Inside a serving robot, a wide lower mast meets a narrow upper one at the waist. This part joins them. Datum: robot's middle plane and drive axle; x left, y back.

- Below: four 20 mm square profiles with M5 end threads, at x = ±68, y = −55 and 0.
- Above: four more, at x = ±40, y = −55 and 0.
- A thin cover lies flat on top, open over 112 × 118 mm about y = −21. Its M4 screws come down at x = ±89, y = −27.
- The cover's wall leans in toward its top. Right under that top, where it is narrowest, its inside leaves an oval: x = ±104.2, y = −103.5 to 58.3.
- Cables pass upright at x = 0, y = −30, in a grommet for a 25 mm hole.
- Load: 70 N m fore and aft, when somebody leans on the trays.
- Dry. One per robot, 1,000 a year.

Joining the masts takes one flat plate, because every profile ends square with a thread in it. It is laser-cut from 4.76 mm aluminium 5052, which needs no coating in a dry place.

The leaning load is the hard part. Over profiles 55 mm apart, 70 N m makes 1,270 N, or about 640 N at each screw. Upper and lower screws stand 28 mm apart sideways, so the plate bends with 17.9 N m. Beside the cable hole some 60 mm of width resists it, at about 80 MPa. The alloy yields near 190 MPa.

Screws into the lower mast go in from above, countersunk, because the cover lies on them. Those into the upper mast come from below through plain 5.5 mm holes. The cover's M4 screws thread straight into the plate. The outline is an oval of 208 × 161 mm, at its top edge only 0.2 to 0.5 mm inside the cover. A plastic cover this wide can be off by more, and would then ride on that edge instead of lying flat. The plate as drawn lacks a 1 mm chamfer round its top edge, which must be added before it is made and leaves over 1 mm sideways.

The model, in FreeCAD:

```python
"""Waist plate."""

import math
import FreeCAD as App
import Part
from FreeCAD import Vector

SIDES = (1, -1)  # left, right
PLATE = 4.76
CLEAR = {3: 3.4, 4: 4.5, 5: 5.5, 6: 6.6, 8: 9.0}
SPLIT_Y = -27  # where the oval's front and back curves meet, and the cover's screws stand
SKIRT = (-104, 104, -103, 58, SPLIT_Y, 2.1, 2.05)
MAST_Y, LOWER_X, UPPER_X = (-55, 0), 68, 40


def both(*spots):
    """Each spot and its twin on the other side."""
    return [(side * x, *rest) for x, *rest in spots for side in SIDES]


LOWER_UPRIGHTS, UPPER_UPRIGHTS = (both(*[(x, y) for y in MAST_Y]) for x in (LOWER_X, UPPER_X))
WAIST_SCREWS = both((89, SPLIT_Y))
GROMMET_D = 25
TRUNK_HOLE = (0, -30)
UP = Vector(0, 0, 1)


def between(keys, values, key):
    k = min(max(sum(v <= key for v in keys), 1), len(keys) - 1)
    return values[k - 1] + (values[k] - values[k - 1]) * ((key - keys[k - 1]) / (keys[k] - keys[k - 1]))


def spline_poles(points, start, end):
    """Poles of the cubic spline through evenly timed points, with the given end tangents."""
    q = list(points)
    for _ in range(60):
        q[0] = (points[0] * 3 + start - q[1]) * 0.5
        for k in range(1, len(q) - 1):
            q[k] = (points[k] * 6 - q[k - 1] - q[k + 1]) * 0.25
        q[-1] = (points[-1] * 3 - end - q[-2]) * 0.5
    return [points[0], points[0] + start * (1 / 3), *q[1:-1], points[-1] - end * (1 / 3), points[-1]]


def section(x0, x1, front, back, mid, n_front, n_back):
    """The outline: two superellipses that meet at y = mid, as one closed curve."""
    x, half, halves = (x0 + x1) / 2, (x1 - x0) / 2, []
    for deep, power in ((front - mid, n_front), (back - mid, n_back)):
        turns = [k * math.pi / 200 for k in range(201)]
        rise = [math.sin(t) ** (2 / power) if 0 < k < 200 else 0 for k, t in enumerate(turns)]
        fine = [Vector(x + half * math.copysign(abs(math.cos(t)) ** (2 / power), math.cos(t)), mid + deep * r, 0)
                for t, r in zip(turns, rise)]
        run = [0]
        for a, b in zip(fine, fine[1:]):
            run.append(run[-1] + (b - a).Length)
        step = run[-1] / 14
        points = [between(run, fine, step * k) for k in range(15)]
        start, end = [Vector(0, math.copysign(step, way * deep), 0) for way in SIDES]
        halves.append((spline_poles(points, start, end), step))

    (front_poles, front_step), (back_poles, back_step) = halves
    poles = front_poles[::-1][:-1] + back_poles[1:]
    knots = [front_step * k for k in range(15)]
    knots += [14 * front_step + back_step * k for k in range(1, 15)]
    mults = [4] + [1] * 13 + [2] + [1] * 13 + [4]
    curve = Part.BSplineCurve()
    curve.buildFromPolesMultsKnots(poles, mults, knots, False, 3)
    return Part.Wire([curve.toShape()])


def hole(x, y, radius):
    return Part.makeCylinder(radius, PLATE + 2, Vector(x, y, -1), UP)


plate = Part.Face(section(*SKIRT)).extrude(UP * PLATE)
plate = plate.cut(hole(*TRUNK_HOLE, GROMMET_D / 2))

for x, y in LOWER_UPRIGHTS:
    plate = plate.cut(hole(x, y, CLEAR[5] / 2))
    # 90 degree countersink
    sink = 5.6 - CLEAR[5] / 2
    plate = plate.cut(Part.makeCone(CLEAR[5] / 2, 5.6, sink, Vector(x, y, PLATE - sink), UP))
for x, y in UPPER_UPRIGHTS:
    plate = plate.cut(hole(x, y, CLEAR[5] / 2))
for x, y in WAIST_SCREWS:
    plate = plate.cut(hole(x, y, 4 / 2))

result = plate
Part.show(result)
```
